This is the body of a liquid-cooled milling spindle. It joins motor and bearings to the machine's slide; 200 a year.

Heights are from the front face, in mm:
- Front carrier: 71.99 bush, 45 deep; six M5 screws on an 81 circle.
- Cooling sleeve, entering from the rear to a stop at 45: 87.85 nose, then 89.8 body. O-ring pairs at 48.5/60.5 and 144/156. Water enters at 66 to 75 and leaves at 132 to 141, at 6 bar.
- Rear carrier: 90.99 rim at 168 to 178, with two M5 threads facing the slide, 14 apart. It is bare steel and carries the earth of the 400 V motor, which reaches the body through these two screws.
- Cap at 198: 90.9 spigot, 9 deep; M6 screws at 82 x 82; 5 mm coolant ports 51.5 either side of the axis.
- Slide: M8 socket screws with 16 mm washers at 84 x 100, or M8 bolts from behind at 84 x 40.

One person hangs it. Leaks between paired O-rings must show outside. 500 N acts 32 ahead of the front face. Section up to 130 x 130.

The body must be light, carry water and serve as its own mount, so I mill it from 6061-T6 square bar, bore it and anodise it. Anodising insulates, and a body anodised all over has no sure earth, so I have the 9.5 mm counterbores for the rear carrier's two screws masked first. That leaves bare metal under the heads, and the earth passes from the carrier through the screws to the body.

The ducts at 51.5 mm set the section: a 5 mm drilling with 3 mm of metal outside it ends at 57 mm, so the body is 114 mm square. Pockets cut from inside the bore open each duct into the jacket.

The bore steps from 91 to 90 to 88 mm with ramps, so the O-rings slide freely until they reach their seats. A groove between each pair leads to a 2.5 mm weep hole opposite the slide.

Four keyholes with a 6 mm lip let one person drop the body 17 mm over preset screws. Slanted 12 mm holes bring a ball-end key to the heads, and a shallow oval recess removes the feather edge where each breaks out. These holes clear the ducts by 2 mm. Four blind M8 threads take bolts from behind. The corner facets take out weight.

The part in build123d (millimetres):

```python
"""Housing."""

from math import cos, radians, sin
from build123d import *

M3, M4, M5, M6, M8 = (3, 0.5), (4, 0.7), (5, 0.8), (6, 1), (8, 1.25)
CLEARANCE = {M3: 3.4, M4: 4.5, M5: 5.5, M6: 6.6}
EDGE = 0.5
WIDTH = 114
HALF = WIDTH / 2
FLANGE_Z = 24
FLANGE_T = 8
HOUSING_Z, HOUSING_L = FLANGE_Z + FLANGE_T, 198
FACET_LOW, FACET_TOP, HEEL_H = 38, 14, 20
SET_BACK = 3  # chamfer on the two end edges of the mounting face
KEY_D, KEY_X, KEY_ANGLE, KEY_DEPTH, BOLT_LEVELS = 12, -13, 25, 35, (52, 152)
LIP_TRIM, LIP_DEPTH, LIP_OVAL = 0.8, 0.7, (12, 5.7)  # takes the feather edge off each oval
LIP_X = KEY_X - KEY_D / 2 / sin(radians(KEY_ANGLE)) - LIP_TRIM + LIP_OVAL[0]
BOLT_Y, BOLT_SLOT, BOLT_LIP, BOLT_DROP = 42, 9, 6, 17
HEAD_SLOT, ENTRY_D, ENTRY_CSINK, KEYHOLE_DEPTH = 18, 21, 24, 19
BACK_TAP_LEVELS, BACK_TAP_DEPTH = (72, 112), 16  # for bolting from behind
FRONT_BORE, FRONT_OD, FRONT_W = FRONT_BEARING = (35, 62, 14)
FRONT_NUT_Z = 20
NUT_T = 8
LAB_Z = FRONT_NUT_Z + NUT_T
LAB_L = 10
FRONT_Z, SPACER_L = LAB_Z + LAB_L, 8
SPACER_Z = FRONT_Z + FRONT_W
COLLAR_Z = SPACER_Z + SPACER_L + FRONT_W
CARRIER_D, STEP_Z, MOUTH_L = 72, COLLAR_Z + 3, 9
STEP = STEP_Z - HOUSING_Z
REAR_CARRIER_Z = 200
REAR_CARRIER_D = 91
REAR_FLANGE_T = 10
SLEEVE_D = 90
SLEEVE_NOSE_D = 88
NOSE_SEAT_L, JACKET_SEAT_L, RAMP, LEAD_IN, FLARE = 18, 114, 2, 3, 1.5
CHANNELS = 7
CHANNEL_W = 9
CHANNEL_PITCH = 11
FIRST_CHANNEL = 21
CHANNEL_STARTS = [FIRST_CHANNEL + i * CHANNEL_PITCH for i in range(CHANNELS)]
LEAK_GROOVES, LEAK_W, WEEP_D = [(SLEEVE_NOSE_D, 9.5), (SLEEVE_D, 105)], 3, 2.5  # bore, middle
DUCT_D, DUCT_Y, DUCT_SHORT, SCOOP_D, SCOOP_Y = 5, 51.5, 2, 63, 22
SCOOPS = [(side, STEP + CHANNEL_STARTS[i]) for side, i in ((-1, 0), (1, -1))]
DUCT_SEAL_D = 8.5
SEAL_DEPTH = 1.2
CAP_SCREWS = GridLocations(82, 82, 2, 2).locations
CAP_TAP = 13
FLANGE_SCREWS = PolarLocations(40.5, 6).locations
FLANGE_TAP = 12
SLEEVE_SCREW_Y = 7
SLEEVE_SCREW_Z = REAR_CARRIER_Z + REAR_FLANGE_T / 2
SLEEVE_CBORE = (9.5, 5.5)
SIDES = (-1, 1)
FACETS = [
    *[Plane((HALF, s * (HALF - FACET_LOW), 0), z_dir=(1, s, (FACET_TOP - FACET_LOW) / HOUSING_L)) for s in SIDES],
    *[Plane((-HALF, s * (HALF - FACET_LOW), 0), z_dir=(-1, s, -FACET_LOW / HEEL_H)) for s in SIDES],
]
KEY_HOLES = [Plane((KEY_X, s * HALF, z), z_dir=(cos(radians(KEY_ANGLE)), s * sin(radians(KEY_ANGLE)), 0))
             for s in SIDES for z in BOLT_LEVELS]
BACK = Plane.YZ.offset(-HALF)
UP = (Align.CENTER, Align.CENTER, Align.MIN)


def half_section(*corners):
    """The sketch of a turned shape from its (diameter, z) corners."""
    with BuildSketch(Plane.XZ) as section:
        Polygon(*[(d / 2, z) for d, z in corners], align=None)
    return section.sketch


def tapped(thread, depth):
    """A blind thread with its tap drill three pitches deeper."""
    d, pitch = thread
    Hole(d / 2, depth)
    Hole(round(d - pitch, 1) / 2, depth + 3 * pitch)


HOUSING_BORE = [(CARRIER_D + EDGE, 0), (CARRIER_D + EDGE, MOUTH_L - 1), (CARRIER_D, MOUTH_L), (CARRIER_D, STEP),
                (SLEEVE_NOSE_D, STEP), (SLEEVE_NOSE_D, STEP + NOSE_SEAT_L), (SLEEVE_D, STEP + NOSE_SEAT_L + LEAD_IN),
                (SLEEVE_D, STEP + JACKET_SEAT_L), (REAR_CARRIER_D, STEP + JACKET_SEAT_L + RAMP),
                (REAR_CARRIER_D, HOUSING_L - LEAD_IN), (REAR_CARRIER_D + FLARE, HOUSING_L)]
LEAK_CONTOURS = [[(d, STEP + z - LEAK_W / 2 - RAMP), (d + FLARE, STEP + z - LEAK_W / 2),
                  (d + FLARE, STEP + z + LEAK_W / 2), (d, STEP + z + LEAK_W / 2 + RAMP)] for d, z in LEAK_GROOVES]

with BuildPart() as housing:
    Box(WIDTH, WIDTH, HOUSING_L, align=UP)
    chamfer(housing.edges().group_by(Axis.X)[0].filter_by(Axis.Y), SET_BACK)
    for facet in FACETS:
        split(bisect_by=facet, keep=Keep.BOTTOM)
    # Seats of the carriers and the sleeve, with lead-ins for the O-rings
    revolve(half_section((0, 0), *HOUSING_BORE, (0, HOUSING_L)), Axis.Z, mode=Mode.SUBTRACT)
    for contour in LEAK_CONTOURS:
        revolve(half_section(*contour), Axis.Z, mode=Mode.SUBTRACT)
    with Locations(Plane.YZ.offset(HALF)), Locations([(0, STEP + z) for _, z in LEAK_GROOVES]):
        Hole(WEEP_D / 2, HALF)
    for side, z in SCOOPS:  # coolant ducts and their openings into the jacket
        with Locations((0, side * SCOOP_Y, z)):
            Cylinder(SCOOP_D / 2, CHANNEL_W, align=UP, mode=Mode.SUBTRACT)
        with Locations((0, side * DUCT_Y, HOUSING_L)):
            CounterBoreHole(DUCT_D / 2, DUCT_SEAL_D / 2, SEAL_DEPTH, HOUSING_L - z - DUCT_SHORT)
    for width, start in ((BOLT_SLOT, 0), (HEAD_SLOT, BOLT_LIP)):
        with BuildSketch(BACK.offset(start)):
            with Locations([(s * BOLT_Y, z - BOLT_DROP / 2) for s in SIDES for z in BOLT_LEVELS]):
                SlotCenterToCenter(BOLT_DROP, width, rotation=90)
        extrude(amount=KEYHOLE_DEPTH - start, mode=Mode.SUBTRACT)
    with Locations(BACK):
        with Locations([(s * BOLT_Y, z - BOLT_DROP) for s in SIDES for z in BOLT_LEVELS]):
            with Locations(Rot(X=180)):
                CounterSinkHole(ENTRY_D / 2, ENTRY_CSINK / 2, KEYHOLE_DEPTH, 90)
        with Locations([(s * BOLT_Y, z) for s in SIDES for z in BACK_TAP_LEVELS]):
            tapped(M8, BACK_TAP_DEPTH)
        # Two screws clamp the rear carrier's rim to the bore, and so hold the sleeve
        # They also earth the body: mask their counterbores before anodising, to keep the head seats bare
        with Locations([(s * SLEEVE_SCREW_Y, SLEEVE_SCREW_Z - HOUSING_Z) for s in SIDES]), Locations(Rot(X=180)):
            CounterBoreHole(CLEARANCE[M5] / 2, SLEEVE_CBORE[0] / 2, SLEEVE_CBORE[1], HALF)
    with Locations(KEY_HOLES):
        Hole(KEY_D / 2, KEY_DEPTH)
    with BuildSketch(*[Plane.XZ.offset(s * HALF) for s in SIDES]):
        with Locations([(LIP_X, z) for z in BOLT_LEVELS]):
            Ellipse(*LIP_OVAL)
    extrude(amount=LIP_DEPTH, both=True, mode=Mode.SUBTRACT)
    with Locations(FLANGE_SCREWS):
        tapped(M5, FLANGE_TAP)
    with Locations((0, 0, HOUSING_L)), Locations(CAP_SCREWS):
        tapped(M6, CAP_TAP)

result = housing.part
```
